This guard closes the back of an eight-sided parts feeder, from post to post. Sizes are from the machine's upright axis; heights are above the floor.

- **Posts:** 45 degrees to each side of straight back, 75 mm wide, from 680 to 730 mm out. The flanks that face the panel have M6 threads 709 mm out, at 770 and 1,650 mm. Allow 1 mm each way.
- **Inside:** an octagonal floor reaches 686 mm out on every side, at 738 mm.
- **Lid:** its underside is at 1,765 mm. Two M4 screws hold it down, 682 mm back and 230 mm to each side.
- **Air needles:** four, 8 mm thick, at 1,190 mm. They point square at the side next to the right post (seen from the front), end 688.5 mm out, and lie 164, 188, 212 and 236 mm from that post's centreline. A screwdriver sets them while the bowl turns.
- **Hall:** dry, wiped; no paint.
- **Number:** 60 a year.

Between the posts lie one whole side of the octagon and about half of each neighbour, and one sheet can make them all. I laser-cut 2 mm stainless 304 and fold it twice by 45 degrees, with a flange turned outward along each post. The folds make it stiff enough to need no frame, and four M6 screws in 8 mm holes hold it. They need a tool, as a fixed guard should.

Its inner faces are 690.5 mm from the axis: 4.5 mm clear of the floor and 2 mm clear of the needles. It starts at 735 mm, just below the floor's edge, and is 1,030 mm high.

The top edge is folded inward by 18 mm. That stiffens it, gives the lid a seat and holds two pressed-in M4 nuts. The nuts' centres are 7.5 mm from the flange's free edge; they need about 7 mm, or pressing them in bulges the edge and weakens their grip. A 16 mm flange would leave them only 5.5 mm. The mitres of this flange are welded. Near the posts the top is notched.

Four 10 mm holes let a screwdriver reach the needles with the guard in place.

The model, in OpenSCAD:

```openscad
// Rear panel. A screwdriver sets each jet's needle through it while the machine runs.

$fn = 96;
eps = 0.1;

POST_W = 75;
FLATS = 692.5;
SHEET = 2;
PANEL_LOW = 735;
TOP = 1765;
SIDE_FLANGE = 720;
TOP_FLANGE = 18;  // leaves 7.5 from the lid nuts' centres to its free edge
NOTCH_W = 58;
NOTCH_H = 42;
SEAM_GAP = 0.4;
PANEL_SCREW_AT = 709;
PANEL_SCREW_ZS = [770, 1650];
LID_SCREW_X = 230;
LID_SCREW_AT = 682;
AIR_PLATE_Z = 1190;
MANIFOLD_Y = 200;
NEEDLE_XS = [12, -12, 36, -36];
NEEDLE_HOLE = 10;
CLINCH_HOLE = 5.4;
WIDE_M6 = 8;  // clearance where a sheet meets the welded frame

mid = FLATS - SHEET / 2;
beside = POST_W / 2 + SHEET / 2;
wall_top = TOP - 2 * SHEET;
reach = FLATS * tan(22.5) - 4;

function unit(v) = v / norm(v);
function xy(p) = [p[0], p[1]];
function turn(p, a) = [p[0] * cos(a) - p[1] * sin(a), p[0] * sin(a) + p[1] * cos(a)];

// The points of the arc at a corner (x, y, radius).
function corner(before, here, after) =
    here[2] == 0 ? [xy(here)] :
    let (
        p = xy(here),
        r = here[2],
        a = unit(xy(before) - p),
        b = unit(xy(after) - p),
        half = acos(a * b) / 2,
        centre = p + unit(a + b) * r / sin(half),
        from = p + a * r / tan(half) - centre,
        start = atan2(from[1], from[0]),
        sweep = (180 - 2 * half) * sign(cross(-a, b)),
        steps = ceil($fn / 4)
    )
    [for (i = [0:steps]) centre + r * [cos(start + sweep * i / steps), sin(start + sweep * i / steps)]];

// An outline from corners (x, y, radius).
module outline(points) {
    n = len(points);
    polygon([for (i = [0:n - 1]) each corner(points[(i + n - 1) % n], points[i], points[(i + 1) % n])]);
}

// The corners on the left (k = 1) or right (k = -1) of a folded sheet.
function side_of(points, t, r, k) =
    let (
        n = len(points),
        ways = [for (i = [0:n - 2]) unit(points[i + 1] - points[i])]
    )
    [for (i = [0:n - 1])
        let (
            a = ways[max(i - 1, 0)],
            b = ways[min(i, n - 2)],
            out = [-(a + b)[1], (a + b)[0]] * k * t / 2 / (1 + a * b),
            bend = cross(a, b) * k
        )
        [points[i][0] + out[0], points[i][1] + out[1], abs(bend) < 1e-9 ? 0 : bend > 0 ? r : r + t]];

// The section of a sheet of thickness t whose middle runs through points, with bends of inside radius r.
module folded(points, t, r) {
    right = side_of(points, t, r, -1);
    outline(concat(side_of(points, t, r, 1), [for (i = [len(right) - 1:-1:0]) right[i]]));
}

// A round cutter that runs along z through a sheet.
module drill(d, depth) {
    translate([0, 0, -eps])
        cylinder(d = d, h = depth + 2 * eps);
}

module wall() {
    half = [turn([SIDE_FLANGE, -beside], 45), turn([mid, -beside], 45), [mid, mid * tan(22.5)]];
    translate([0, 0, PANEL_LOW])
        linear_extrude(wall_top - PANEL_LOW)
            folded(concat(half, [for (i = [2:-1:0]) [half[i][0], -half[i][1]]]), SHEET, SHEET);
}

// The top flange with its bend, between two distances along -y.
module lip(start, end) {
    rotate([90, 0, 0])
        translate([0, 0, start])
            linear_extrude(end - start)
                folded([[mid, wall_top - 2], [mid, TOP - SHEET / 2], [FLATS - TOP_FLANGE, TOP - SHEET / 2]], SHEET, SHEET);
}

module both_sides() {
    for (s = [0, 1])
        mirror([0, s, 0])
            children();
}

// The welds that close the mitres of its top flange aren't drawn.
module make_panel() {
    inner = FLATS - TOP_FLANGE;
    outer = FLATS - 3 * SHEET;
    mitre = [for (c = [[inner, SEAM_GAP / 2], [inner, 6], [outer, 6], [outer, SEAM_GAP / 2]])
        [c[0] / cos(22.5) - c[1] * tan(22.5), c[1]]];

    difference() {
        union() {
            difference() {
                union() {
                    wall();
                    lip(-reach, reach);
                    both_sides()
                        rotate(45)
                            lip(NOTCH_W - eps, reach);
                }
                both_sides()
                    rotate(22.5)
                        translate([mid / cos(22.5) - 30, -3, wall_top])
                            cube([60, 6, 10]);
            }
            both_sides()
                rotate(22.5)
                    for (side = [-1, 1])
                        translate([0, 0, TOP - SHEET])
                            linear_extrude(SHEET)
                                polygon([for (p = mitre) [p[0], side * p[1]]]);
        }
        both_sides()
            rotate(45) {
                translate([FLATS - 40, -NOTCH_W, TOP - NOTCH_H])
                    cube([80, 2 * NOTCH_W, NOTCH_H + eps]);
                for (z = PANEL_SCREW_ZS)
                    translate([PANEL_SCREW_AT, -POST_W / 2, z])
                        rotate([90, 0, 0])
                            drill(WIDE_M6, SHEET);
            }
    }
}

difference() {
    make_panel();
    for (s = [-1, 1])
        translate([LID_SCREW_AT, s * LID_SCREW_X, TOP - SHEET])
            drill(CLINCH_HOLE, SHEET);
    rotate(-45)
        for (x = NEEDLE_XS)
            translate([FLATS, MANIFOLD_Y - x, AIR_PLATE_Z])
                rotate([0, -90, 0])
                    drill(NEEDLE_HOLE, SHEET);
}
```
